A guard in two halves, left and right, runs round the floor of a tracked robot and takes the knocks from door frames. Each half needs an upper and a lower rail, 170 mm apart, to carry perforated sheet between them; four a year. From the robot's centre, the floor reaches 327 mm to the side and 540 mm to each end, and the guard must stay inside 390 mm and 690 mm. The two halves meet on the centreline at both ends of the robot and come off separately for work on the tracks.

One rail follows half the outline, so the same piece serves all four places, turned round for the other side. It is bent from 25 × 2 round tube in S235, whose smooth outside slides off a door frame.

The tube's centreline runs 347.5 mm out at the side and 600 mm out at the ends. That leaves 8 mm between tube and floor at the side, and makes the guard 720 mm wide and 1,225 mm long outside. The corners have a 100 mm radius, four times the tube's diameter, which a plain bender manages, and both are alike, so one tool setting does.

Each end stops 3 mm short of the centreline. The 6 mm gap lets either half go on or off without touching the other. The tube measures about 1.8 m before bending.

The part in build123d (millimetres):

```python
"""Skirt rail."""

from build123d import *

X = Vector(1, 0, 0)
SKIRT_HALF = (347.5, 600)
SKIRT_R = 100
SKIRT_GAP = 3
TUBE_D = 25
TUBE_WALL = 2


def tube_section(plane, d, wall=TUBE_WALL):
    with BuildSketch(plane) as sketch:
        Circle(d / 2)
        Circle(d / 2 - wall, mode=Mode.SUBTRACT)
    return sketch.sketch


x, y = SKIRT_HALF
with BuildPart() as rail:
    with BuildLine() as path:
        FilletPolyline((SKIRT_GAP, -y), (x, -y), (x, y), (SKIRT_GAP, y), radius=SKIRT_R)
    sweep(tube_section(Plane((SKIRT_GAP, -y, 0), z_dir=X), TUBE_D), path.wire())

result = rail.part
```
